At each corner of a display crate, an upright part on the end face covers the joint and ties the long side to the end wall.

Measured inwards from the crate's outer side face, it lies on three surfaces, all in one plane and 180 mm high:
- 0 to 7 mm: the edge of an upright pine strip, which is 21 mm wide on the long side;
- 7 to 14 mm: the sawn ends of the side's horizontal strips;
- from 14 mm: the end wall, of pine with its grain level. Its hand opening starts 103 mm in.

Further needs:
- The end wall grows and shrinks by up to 2 mm in height over a year and must stay free to do so.
- Seen from outside, the corner post's two legs look about equally wide.
- The crate stands flat on its base.
- 80,000 are needed a year, at the lowest cost.

A plain upright strip of pine does this, ripped, planed and crosscut. It is 27 mm wide and 7 mm thick. The first 14 mm cover the neighbouring strip's edge and the sawn ends, which leaves 13 mm on the end wall for pins.

On the long side the post shows the 21 mm strip plus this part's own 7 mm edge, or 28 mm, so the two legs look alike.

The grain runs upright, across that of the end wall, so the strip can help to keep a split wall together. But it keeps its length while the wall moves by 2 mm. It is therefore glued only to the upright strip beside it, and pinned dry to the wall with thin pins that can bend. Such pins can't hold a split tightly shut.

It is 180 mm long, level with rim and base. Cutting in bundles keeps the lengths equal, so that the crate doesn't rock. The long edges are rounded by 1 mm; the ends are left square.

The model, in CadQuery:

```python
"""Wide batten, upright on z = 0; x = 0 is its mid-width, 13.5 mm in from the crate's outer side face."""

import cadquery as cq

HEIGHT = 180
BOARD_T = 7  # all pine is planed to one thickness
EDGE_R = 1  # long edges; the sanded sawn ends are drawn square
WIDE_W = 27
width = WIDE_W

result = (
    cq.Workplane("XY")
    .rect(width, BOARD_T)
    .extrude(HEIGHT)
    .edges("|Z")
    .fillet(EDGE_R)
)
```
